The nut of a small ball screw floats in a pocket in a plastic piston. Something must shut that pocket and pull the piston back when the drive retracts. Angles are seen along the screw's axis.

- Nut flange: 27 mm, with flats 18 mm apart, 4 mm thick; the pocket is 4.2 mm deep. The nut may shift 0.8 mm sideways and must stay free to do so.
- Screw: 8 mm, turning on the axis.
- Two fixed rods of 6 mm run through the piston at 13.5 mm radius, at 90 and 270°. The piston can wander 0.5 mm from them.
- The piston offers two M3 threads at 16 mm radius, at 125 and 305°.
- Room: a round recess of 40 mm, 10.8 mm deep, screw heads included.
- Pull: 450 N at most. Three a year.

A flat plate does all of this, so it is laser-cut from aluminium sheet 3.04 mm thick, with no machining after.

Taken as a beam between its two screws, 32 mm apart, with the whole 450 N in the middle, it bends with 450 × 32 / 4 = 3,600 N mm. Across the 12 mm centre hole 27.4 mm of width is left, with a section modulus of 42 mm³: 85 MPa, about half of the alloy's yield. The flange spreads the load, so the real stress is lower.

The centre hole clears the screw by 2 mm a side and the 8 mm rod holes clear the rods by 1 mm, both more than the piston's wander. The plate is 39.4 mm across, a loose fit in the recess, because the screws place it. With 3 mm screw heads it uses about 6 mm of the depth.

CAD program (CadQuery, mm):

```python
"""Nut keeper. It shuts the ball nut's pocket, and draws the piston in when the drive retracts."""

import math
import cadquery as cq

PASS = 3.4
FIN_T = 3.04
PISTON = dict(rod_hole=8)
KEEPER = dict(d=39.4, bore=12, thick=FIN_T, screw_r=16, screw_turn=125)
GUIDE = dict(r=13.5)


def polar(r, angle):
    return (r * math.cos(math.radians(angle)), r * math.sin(math.radians(angle)))


ROD_ANGLES = (90, 270)

rod_places = [polar(GUIDE["r"], angle) for angle in ROD_ANGLES]
keeper_screws = [polar(KEEPER["screw_r"], KEEPER["screw_turn"] + half) for half in (0, 180)]

result = (
    cq.Workplane("XY")
    .circle(KEEPER["d"] / 2)
    .circle(KEEPER["bore"] / 2)
    .pushPoints(rod_places)
    .circle(PISTON["rod_hole"] / 2)
    .pushPoints(keeper_screws)
    .circle(PASS / 2)
    .extrude(KEEPER["thick"])
)
```
